The rotor core of a six-pole motor is a stack of sheets 171.5 mm long. It carries the magnets and passes their torque, 48 N m at peak, to the shaft. The yearly need is 735,000 sheets, and there is money for one sheet shape only.

From the axis outward:
- The shaft seat is 32.06 h6, with two opposite 5 mm keys whose tops stand at a radius of 18 mm.
- Magnets are arcs of 52 degrees, six to a ring, glued on at an inner radius of 31.55 mm. There are five rings along the core, each turned 4 degrees on the last. They need placing by the core while the glue sets.
- Stator sheets of the same steel have a 72 mm bore, and are needed in the same number.

The core must not work loose at 6000 rpm. Half a pole's flux is 2 mWb.

One shape has to give five angles. The sheet has three pairs of opposite key notches, each pair 64 degrees from the last: one pole pitch plus one step. They give turns of 0, 4 and 8 degrees, and the sheet turned over gives the two on the other side.

The outside is 63 mm, leaving 0.05 mm for glue. Six ribs, 4.2 mm wide and 1 mm high, fit the 4.4 mm gaps between magnets and place them. Over the ribs the sheet is 65 mm across, so it is stamped from the slug of the stator's 72 mm bore, in the same die and the same 0.35 mm M270-35A.

The bore is 32 ± 0.035 mm, between about 0.01 and 0.095 mm tight on the shaft. Notches are 5.1 mm wide and clear the key tops by 0.3 mm. At least 13 mm of iron remains outside them, which carries the flux at about 0.9 T.

The part in CadQuery (millimetres):

```python
"""Rotor lamination. Six ribs place the magnets. Three pairs of notches, with the sheet either way up, give the five packs their steps of skew."""

import cadquery as cq

SHEET = 0.35
POLES = 6
MAGNET_RINGS = 5
MAGNET_STEP = 4
POLE_PITCH = 360 / POLES
CORE_D = 63
POLE_RIB_W = 4.2
POLE_RIB_H = 1
CORE_SEAT_D = 32
KEY = 5
KEY_SINK = 3
KEY_PLAY = 0.1
KEY_ROOM = 0.3
KEY_FLOOR = CORE_SEAT_D / 2 - KEY_SINK
KEY_ANGLES = (0, 180)
KEY_INDEX = POLE_PITCH + MAGNET_STEP
CORE_NOTCHES = [side + k * KEY_INDEX for side in KEY_ANGLES for k in range(MAGNET_RINGS // 2 + 1)]
CORE_NOTCH_TO = KEY_FLOOR + KEY + KEY_ROOM

lamination = (
    cq.Workplane("XY")
    .circle(CORE_D / 2)
    .circle(CORE_SEAT_D / 2)
    .extrude(SHEET)
    .polarArray(CORE_D / 2, POLE_PITCH / 2, 360, POLES)
    .rect(2 * POLE_RIB_H, POLE_RIB_W)
    .extrude(SHEET)
)

notch = cq.Workplane("XY").box(CORE_NOTCH_TO, KEY + KEY_PLAY, SHEET, centered=(False, True, False))
for angle in CORE_NOTCHES:
    lamination = lamination.cut(notch.rotate((0, 0, 0), (0, 0, 1), angle))

result = lamination
```
